Design the panel that forms the middle of the top and the rounded nose of a benchtop instrument's housing, and frames its lid. In mm from the centre plane (x), the housing's rear face (y) and the bench (z), it fills a channel of the housing that starts at y 56 and is 128 wide at z 78, 165 at z 126 and 191 at z 146. The housing is then lowered over a fixed deck whose edge, at z 149, runs from y 169 to 315, 179 wide at y 175 and 169 at y 280, with 25 mm front corners, apart from a 17 wide button collar that reaches y 334.5; a light pipe of 24 × 4.4 with round ends faces forward at x 0, y 373, z 118, a skirt's top edge lies at z 30.7 up to y 364, and above it the equipment behind the nose ends at y 351. Surfaces are wiped with ethanol and dilute bleach; 1,000 are needed a year, and the instrument may be 430 deep and 180 high.

The fascia fills the housing's channel, yet has to pass over a deck that stays on the frame. It is a 4 mm shell, reaction-cast in polyurethane and painted: at 1,000 a year, an aluminium casting tool suits its double curves.

The opening follows the deck's outline with 1.2 mm of gap, including a 19.4 mm wide bay for the button's collar. The gap takes up the errors of two castings and of the frame between them; a close fit would rub or jam as the housing comes down. The opening's walls are vertical, in line with that movement.

Behind y 360 the underside is open, so that deck and equipment can enter. In front of it a 4 mm floor remains, which closes the nose just above the skirt.

The sides follow the channel with 0.1 mm left for glue. The light pipe's hole narrows inward by 1° a side, so the pipe goes in from the front. The taper alone doesn't keep it from being pushed through: at the wall's inner face the hole is still 23.99 × 4.39, only 0.01 mm smaller than the pipe's face, which is less than a casting's error. The pipe must therefore be glued in. The top is crowned, and meets the nose in a 7 mm radius.

The part in FreeCAD (millimetres):

```python
"""Fascia."""

import math

import FreeCAD as App
import Part
from FreeCAD import Vector

HALF = 104
FRONT = 360
WALL = 4
BOND = 0.1
BROW_R = 7
DECK_PLAY = 1.2
TROUGH = [(61, 20), (61.5, 50), (64, 78), (70, 103), (82.5, 126), (95.5, 146), (108, 167)]  # half width, z
TROUGH_SIDE = [(4, 170), (56, 147.5), (56, 0), (410, 0), (410, 170)]  # y, z: it ends in a slope at the rear
POD = {31: [(110, 170), (110, 250), (107, 310), (94, 355), (61, 377), (0, 385)],
       90: [(107, 170), (105, 250), (99, 305), (87, 343), (61, 365), (0, 378)],
       160: [(104, 170), (98, 250), (90, 298), (79, 332), (57, 354), (0, 365)]}  # z: half plan
POD_CROWN = [(30, 146, 1.5), (65, 147.8, 2.6), (110, 150, 4), (170, 152.3, 6), (240, 153.4, 9), (300, 152.5, 11),
             (335, 148.5, 11), (365, 138.5, 10), (395, 122, 10)]  # y, z, fall at the sides
POD_EDGE = [(280, 141.5), (310, 136), (322, 132.5), (335, 125), (350, 109), (353, 101), (280, 101)]  # y, z of the land on its glued edge
LIGHT_Y, LIGHT_Z, LIGHT_SIZE, LIGHT_L = 373.2, 118, (24, 4.4), 14
WELL = [(90, 169), (88, 240), (82, 310), (0, 315)]  # half outline of the opening for deck and lid
WELL_R = 25
BUTTON_Y = 326
COLLAR_D = 17


def both(half):
    """A half outline followed by its mirror image."""
    return [*half, *((-x, y) for x, y in reversed(half) if x)]


def shifted(points, by):
    """The points of a curve, moved to its right."""
    ways = [Vector(*points[min(k + 1, len(points) - 1)]) - Vector(*points[max(k - 1, 0)]) for k in range(len(points))]
    return [(u + by * w.y / w.Length, v - by * w.x / w.Length) for (u, v), w in zip(points, ways)]


def line(a, b):
    return Part.LineSegment(a, b).toShape()


def spline(points):
    curve = Part.BSplineCurve()
    curve.interpolate(points)
    return curve.toShape()


def towards(a, b, d):
    """The point at distance d from a on the way to b."""
    return a + (b - a).normalize() * d


def arc(centre, r, a, b):
    """The shorter arc from a to b."""
    return Part.Arc(a, towards(centre, (a + b) * 0.5, r), b).toShape()


def slot(a, b, r):
    """The outline of a slot whose ends are centred on a and b."""
    way = (b - a).normalize() * r
    side = Vector(-way.y, way.x, 0)
    return Part.Wire([line(a - side, b - side),
                      Part.Arc(b - side, b + way, b + side).toShape(),
                      line(b + side, a + side),
                      Part.Arc(a + side, a - way, a - side).toShape()])


def outline(points, half, grow=0):
    """A body through the corners in y and z, which reaches half to either side."""
    corners = [Vector(-half, y, z) for y, z in points]
    face = Part.Face(Part.makePolygon([*corners, corners[0]]))
    if grow:
        face = face.makeOffset2D(grow, join=2)
    return face.extrude(Vector(2 * half, 0, 0))


def trough(grow=0):
    """The channel between the cover's cheeks, in which the fascia lies."""
    side = shifted(TROUGH, grow)
    right = [Vector(x, 400, z) for x, z in side]
    left = [Vector(-x, 400, z) for x, z in reversed(side)]
    section = Part.Wire([spline(right), line(right[-1], left[0]), spline(left), line(left[-1], right[0])])
    body = Part.Face(section).extrude(Vector(0, -400, 0))
    return body.common(outline(TROUGH_SIDE, 2 * HALF, grow))


def pod(inset=0):
    """The fascia's outer body: a round nose under a crowned top."""
    sections = []
    for y, z, fall in POD_CROWN:
        a, b = Vector(-115, y, z - fall - inset), Vector(115, y, z - fall - inset)
        c, d = Vector(115, y, min(POD) + inset), Vector(-115, y, min(POD) + inset)
        top = Part.Arc(a, Vector(0, y, z - inset), b).toShape()
        sections.append(Part.Wire([top, line(b, c), line(c, d), line(d, a)]))
    crown = Part.makeLoft(sections, True, False, False, 8)

    plans = []
    for z, half in POD.items():
        plan = shifted(both([(half[0][0], 40 - inset), (half[0][0], 100), *half]), -inset)
        points = [Vector(x, y, z - 1) for x, y in plan]
        plans.append(Part.Wire([spline(points), line(points[-1], points[0])]))
    body = Part.makeLoft(plans, True, False, False, 8).common(crown)

    top = max(body.Faces, key=lambda f: f.CenterOfMass.z)
    brow = max(top.Edges, key=lambda e: e.Length)
    return body.makeFillet(BROW_R - inset, [brow])


def well(inset=0):
    """The outline of the opening in the fascia, which deck and lid share."""
    (x0, y0), (x1, y1), (x2, y2), (_, y3) = WELL
    side = Part.Circle(Vector(x0 - inset, y0 + inset, 0), Vector(x1 - inset, y1, 0), Vector(x2 - inset, y2 - inset, 0))
    front = Part.Circle(Vector(x2 - inset, y2 - inset, 0), Vector(0, y3 - inset, 0), Vector(inset - x2, y2 - inset, 0))
    side_c, side_r = side.Center, side.Radius
    front_c, front_r = front.Center, front.Radius

    # centre of the rounded front corner, which touches both arcs from inside
    r = WELL_R - inset
    way = front_c - side_c
    u = ((side_r - r) ** 2 - (front_r - r) ** 2 + way.Length ** 2) / (2 * way.Length)
    way.normalize()
    fore = side_c + way * u + Vector(-way.y, way.x, 0) * math.sqrt((side_r - r) ** 2 - u ** 2)

    # centre of the rounded rear corner
    rear_r = 5 - inset
    y = y0 + inset + rear_r
    rear = Vector(side_c.x + math.sqrt((side_r - rear_r) ** 2 - (y - side_c.y) ** 2), y, 0)

    p0 = Vector(rear.x, y0 + inset, 0)
    p1 = towards(side_c, rear, side_r)
    p2 = towards(side_c, fore, side_r)
    p3 = towards(front_c, fore, front_r)
    right = [arc(rear, rear_r, p0, p1), arc(side_c, side_r, p1, p2), arc(fore, r, p2, p3)]
    left = [e.mirror(Vector(0, 0, 0), Vector(1, 0, 0)) for e in reversed(right)]
    return Part.Wire([*right, arc(front_c, front_r, p3, Vector(-p3.x, p3.y, 0)),
                      *left, line(Vector(-p0.x, p0.y, 0), p0)])


def light_pipe_body(grow=0):
    r = LIGHT_SIZE[1] / 2 + grow
    x = (LIGHT_SIZE[0] - LIGHT_SIZE[1]) / 2
    end_r = r - LIGHT_L * math.tan(math.radians(1))
    return Part.makeLoft([slot(Vector(-x, 0, 0), Vector(x, 0, 0), r),
                          slot(Vector(-x, 0, -LIGHT_L), Vector(x, 0, -LIGHT_L), end_r)], True, True)


fascia = pod().cut(pod(WALL))
fascia = fascia.cut(Part.makeBox(2 * HALF, FRONT, min(POD) + WALL + 1, Vector(-HALF, 0, 0)))
fascia = fascia.common(trough(-BOND))
fascia = fascia.cut(outline(POD_EDGE, HALF))

button = slot(Vector(0, BUTTON_Y - 20, 0), Vector(0, BUTTON_Y, 0), COLLAR_D / 2 + DECK_PLAY)
for opening in (well(0.4 - DECK_PLAY), button):
    opening.translate(Vector(0, 0, 136))
    fascia = fascia.cut(Part.Face(opening).extrude(Vector(0, 0, 30)))

light = light_pipe_body(BOND)
light.Placement = App.Placement(Vector(0, LIGHT_Y + 2, LIGHT_Z), App.Rotation(Vector(1, 0, 0), -90))
fascia = fascia.cut(light)

result = fascia
Part.show(result)
```
